Each nozzle of a spraying drone hangs from a plastic boss, and this part fixes it there and leads the liquid through. From the boss's underside, the boss is 38 mm high with a 10.2 mm hole; above it a hose elbow, threaded M10 x 1 for 8 mm to a flat floor, has its open face at 42 mm; below it the nozzle body is threaded M10 x 1 for 10 mm, also to a flat floor, and its tip is 65 mm below its top face. It passes 0.6 L/min of pesticide or fertiliser at 3 bar (5 bar at most), the tip may catch the crop with 50 N sideways, and 3,600 are needed a year.

One turned piece can be bolt, spacer and pipe at once. Free-cutting brass suits the lathe and common pesticides, but not the fertiliser: ammonia and ammonium salts corrode brass and crack it under stress. As the nozzle must pass both, the piece and its nut are made of stainless steel 316 instead, which is slower to turn, with grease on the thread so that they don't seize. The bar is hexagonal, 14.3 mm across flats, and 12.5 mm of it stays as a collar under the boss, which a spanner can hold while a thin nut tightens above.

Both ends are M10 x 1 with a 6 mm nose, 0.95 mm long, that carries an O-ring of 1.2 mm cord. The nose bottoms in its fitting, so its length sets the squeeze at 0.25 mm however hard someone tightens. At the nozzle body, whose thread is 10 mm deep, a 10 mm stud wouldn't ensure this: the collar might land first, and a thread only 0.1 mm too deep would leave 0.15 mm of squeeze. So the lower stud is 10.5 mm long: the nose lands first, and the collar stays 0.5 mm clear of the nozzle body.

The 4.8 mm bore keeps the flow near 0.55 m/s. The weakest place is the 8.5 mm relief under the collar: 50 N x 65.5 mm gives 60 MPa.

CAD program (CadQuery, mm):

```python
"""Nozzle nipple, of stainless steel 316."""

import math
import cadquery as cq

YOKE_FALL = 25
YOKE_BOSS_ABOVE = 20
YOKE_BOSS_BELOW = 18
NIPPLE_AF = 14.287
NIPPLE_L = 12.5
NIPPLE_BORE = 4.8
NIPPLE_THREAD = 10
NIPPLE_THREAD_L = 8
NIPPLE_NOSE_D = 6
NIPPLE_NOSE_L = 0.95
NIPPLE_NUT_T = 3
NOZZLE_THREAD_L = 10
NOZZLE_GAP = 0.5  # the collar stays clear of the nozzle body, so the nose lands first

YOKE_BOSS_Z0, YOKE_BOSS_Z1 = -YOKE_FALL - YOKE_BOSS_BELOW, YOKE_BOSS_ABOVE - YOKE_FALL
YOKE_BOSS_L = YOKE_BOSS_Z1 - YOKE_BOSS_Z0
ELBOW_Z = YOKE_BOSS_L + NIPPLE_NUT_T + 1  # a nut holds the nipple in the yoke, and the elbow stands clear of it
NIPPLE_TOP, NIPPLE_END = ELBOW_Z + NIPPLE_THREAD_L, -NIPPLE_L - NOZZLE_GAP - NOZZLE_THREAD_L
NIPPLE_RELIEF_D, NIPPLE_RELIEF_W = 8.5, 2


def nipple_stud(end, collar):
    """From the nose back to the hexagon."""
    inward = math.copysign(1, collar - end)
    face = end + inward * NIPPLE_NOSE_L
    return [(NIPPLE_NOSE_D / 2, end), (NIPPLE_NOSE_D / 2, face), (NIPPLE_THREAD / 2 - 0.6, face), (NIPPLE_THREAD / 2, face + inward * 0.6), (NIPPLE_THREAD / 2, collar),
            (NIPPLE_AF / 2, collar), (NIPPLE_AF / 2 + 1.5, collar + inward * 0.9)]


NIPPLE_UPPER, NIPPLE_LOWER = nipple_stud(NIPPLE_TOP, 0), nipple_stud(NIPPLE_END, -NIPPLE_L)

hexagon = (
    cq.Workplane("XY", origin=(0, 0, NIPPLE_END))
    .polygon(6, NIPPLE_AF / math.cos(math.pi / 6))
    .extrude(NIPPLE_TOP - NIPPLE_END)
)
relief = (
    cq.Workplane("XY", origin=(0, 0, -NIPPLE_L - NIPPLE_RELIEF_W))
    .circle(NIPPLE_AF / 2)
    .circle(NIPPLE_RELIEF_D / 2)
    .extrude(NIPPLE_RELIEF_W)
)

result = (
    cq.Workplane("XZ")
    .polyline([(NIPPLE_BORE / 2, NIPPLE_TOP), *NIPPLE_UPPER, *reversed(NIPPLE_LOWER), (NIPPLE_BORE / 2, NIPPLE_END)])
    .close()
    .revolve(360, (0, 0, 0), (0, 1, 0))
    .intersect(hexagon)
    .cut(relief)
)
```
